A 1 mm sensor lead leaves the moving nozzle of a fraction collector and flexes at every tube change, so it has to be held still where it passes the nozzle's bracket. The bracket offers a flat upright face 8 mm high and 2 mm thick with one M3 thread; the lead runs vertically 4.5 mm to one side of that thread, and the face ends 6.5 mm from the thread on the same side. The line to which the lead is bound pulls with up to 1.5 N, the insulation must not be cut, drips occur, and one clamp goes into each of 300 machines a year.

The lead needs a gentle, lasting squeeze over some length, not a sharp edge. A small block with a groove does that, held by the one screw. I saw it from acetal, which is smooth, tough and unharmed by drips, then cut the groove and drill the hole.

The groove is 1 mm wide with a round bottom but only 0.8 mm deep. When the block is screwed flat on the face, it presses the 1 mm lead by 0.2 mm along 8 mm. The block's own face stops the screw from crushing it further.

The block is 10 x 8 x 4 mm. It reaches 6.5 mm past the screw on the lead's side, flush with the bracket's end, which leaves 1.5 mm of wall outside the groove. On the other side 3.5 mm is enough to carry the screw's head. With 4 mm of block and 2 mm of bracket, an M3 x 6 screw uses the whole thread without standing out behind.

The part in CadQuery (millimetres):

```python
"""Lead clamp."""

import cadquery as cq

CLEAR = {3: 3.4, 4: 4.5}
LEAD_D = 1
LEAD_Y = 17
LEAD_SCREW = (12.5, 139)
SQUEEZE = 0.2  # a saddle's groove is so much shallower than what it holds
LEAD_SADDLE = dict(size=(10, 8, 4), heel=3.5, grooves=[(LEAD_Y - LEAD_SCREW[0], LEAD_D)])


def make_saddle(size, heel, grooves):
    """Screwed down on a flat face at z = 0, with the screw at the origin; it squeezes what lies along y in its grooves."""
    saddle = (
        cq.Workplane("XY")
        .box(*size, centered=(False, True, False))
        .translate((heel - size[0], 0, 0))
    )
    for reach, d in grooves:
        groove = (
            cq.Workplane("XZ")
            .center(-reach, -SQUEEZE)
            .slot2D(2 * d, d, 90)
            .extrude(size[1] / 2, both=True)
        )
        saddle = saddle.cut(groove)
    return saddle.faces(">Z").workplane(origin=(0, 0, 0)).hole(CLEAR[3])


result = make_saddle(**LEAD_SADDLE)
```
